In a camera pedestal's lifting column, a ball nut climbs a 16 mm screw. This part carries the nut's thrust up to the plate that lifts the moving stage.

Datum: the nut flange's upper face, z = 0, on the screw's axis.

- Nut flange: 48 mm across, cut to 40 mm over two flats, 10 mm thick. It has six 5.5 mm holes at radius 19, at 0, ±45, 180 and 180 ±45°.
- The nut's 28 mm barrel rises 32 mm above z = 0 and carries a 28 mm buffer ring. The screw and its 24 mm end washer pass along the inside.
- Lifting plate: underside at z = 429, 8 mm thick, same six holes, countersunk for M5.
- The nut and this part move in a well 76 mm square; the lifting plate stays above it.
- Thrust: 6.5 kN in compression, 3 kN in tension.
- Dry indoor air; 40 a year.

The hole circle settles the section, not the thrust. A 30 mm bore clears the 28 mm barrel by 1 mm all round. With M5 threads at radius 19, that leaves 1.5 mm of metal inside them and, at 50 mm outside diameter, 3.5 mm outside. The 50 x 10 mm tube then has 1,257 mm² of section: 6,500 / 1,257 = 5 MPa, so aluminium is ample and keeps the moving stage light.

Drawn 6061-T6 tube needs only its ends faced, to 429 mm, which also sets them square to the thrust. Both ends are tapped in a jig, six M5 threads 14 mm deep. An M5 x 20 screw enters 10 mm through the nut's flange and 12 mm through the plate. In tension each screw takes 3,000 / 6 = 500 N. Small chamfers clear the edges of both bores and rims.

The model, in OpenSCAD:

```openscad
// Push tube.
// Takes the ball nut's thrust up to the lifting plate.

$fn = 96;
eps = 0.01;

// M5 thread
SIZE = 5;
PITCH = 0.8;
CORE = 4.2;

function polar(radius, angle) = [radius * cos(angle), radius * sin(angle)];

MIDDLE_HEAD_Z = 515;
NUT_Z = 76;
NUT_FLANGE = 10;
NUT_SCREWS = [for (a = [0, 180], b = [-45, 0, 45]) polar(19, a + b)];
PUSH_TUBE_D = 50;
PUSH_TUBE_WALL = 10;
PUSH_TUBE_LENGTH = MIDDLE_HEAD_Z - NUT_Z - NUT_FLANGE;

// A thread of that depth in a hole drilled three pitches deeper.
module tap_blind(depth) {
    core = CORE / 2;
    end = depth + 3 * PITCH;
    rotate_extrude()
        polygon([
            [0, eps], [0, -end - 0.6 * core], [core, -end],
            [core, -depth], [SIZE / 2, -depth], [SIZE / 2, eps]
        ]);
}

module sleeve(bore, outside, length, edge = 0.3) {
    ri = bore / 2;
    ro = outside / 2;
    rotate_extrude()
        polygon([
            [ri + edge, 0], [ro - edge, 0],
            [ro, edge], [ro, length - edge],
            [ro - edge, length], [ri + edge, length],
            [ri, length - edge], [ri, edge]
        ]);
}

module push_tube() {
    difference() {
        sleeve(PUSH_TUBE_D - 2 * PUSH_TUBE_WALL, PUSH_TUBE_D, PUSH_TUBE_LENGTH, 0.5);
        for (p = NUT_SCREWS) {
            translate([p.x, p.y, 0]) rotate([180, 0, 0]) tap_blind(14);
            translate([p.x, p.y, PUSH_TUBE_LENGTH]) tap_blind(14);
        }
    }
}

push_tube();
```
